This is the front wall of a 4,660 mm high box column that guides a lifting carriage; 20 are needed a year. Heights count from its foot, widths from its centreline, depths from its rear face. Behind it stand two side walls whose outer faces are 200 to each side. On its front sit two upright rail bars, 70 wide, centred 210 to each side, from 210 to 4,230 high. Two rope sheaves, Ø196 × 36, turn on an axis 4,615 high and 30 behind the rear face, centred 130 to each side. They are lowered in from above, and their ropes hang 60 in front of the rear face. A console arm is held by four M10 screws, 56 aside and 36 above and below a point 255 high. The carriage bends the column sideways with 30 kN m. Indoors, with grinding dust.

The wall carries the rails and is the column's widest member against sideways bending. I cut it from 20 mm S355 plate by laser, in one piece. It is 500 wide, which leaves 5 mm outside each rail bar for a weld. Even alone it would see 30 × 10⁶ / (20 × 500² / 6) = 36 MPa.

Above 4,270 there are no bars, so it narrows to 420. That still leaves 10 mm beyond each side wall for the weld.

The sheaves reach through the wall. Two slots, 44 wide and open at the top, give them 4 mm on each side and let them drop in. They start at 4,505, about 17 mm below the rims. The four holes for the console arm are tapped M10 through the plate, as nobody can hold a nut inside the closed box.

CAD program (FreeCAD, mm):

```python
"""Column face."""

import FreeCAD as App
import Part
from FreeCAD import Vector


def grid(xs, ys):
    return [(x, y) for x in xs for y in ys]


def both(size, middle=0):
    return (middle - size, middle + size)


def around(centres, pattern):
    return [(x + u, y + v) for x, y in centres for u, v in pattern]


column_h = 4660
column_half = 200
face_t, face_half, face_wide_h = 20, 250, 4270
sheave_up = 4615
sheave_y = 130
sheave_r = 90
sheave_w = 36
arm_up = 255
arm_holes = grid(both(56), both(36))


def rect(x0, x1, y0, y1):
    return Part.makeBox(x1 - x0, y1 - y0, face_t, Vector(x0, y0, 0))


def outline(points):
    corners = [Vector(x, y, 0) for x, y in points]
    return Part.Face(Part.makePolygon(corners + corners[:1]))


def holes(centres, d):
    return [Part.makeCylinder(d / 2, face_t, Vector(x, y, 0)) for x, y in centres]


def mirrored(side):
    """An outline from its right half."""
    return list(side) + [(-x, y) for x, y in reversed(side)]


plate = outline(mirrored([
    (face_half, 0),
    (face_half, face_wide_h),
    (column_half + 10, face_wide_h + 40),
    (column_half + 10, column_h),
])).extrude(Vector(0, 0, face_t))

cuts = [rect(*both(sheave_w / 2 + 4, y), sheave_up - sheave_r - 20, column_h) for y in both(sheave_y)]
cuts += holes(around([(0, arm_up)], arm_holes), 10)

result = plate.cut(cuts)
Part.show(result)
```
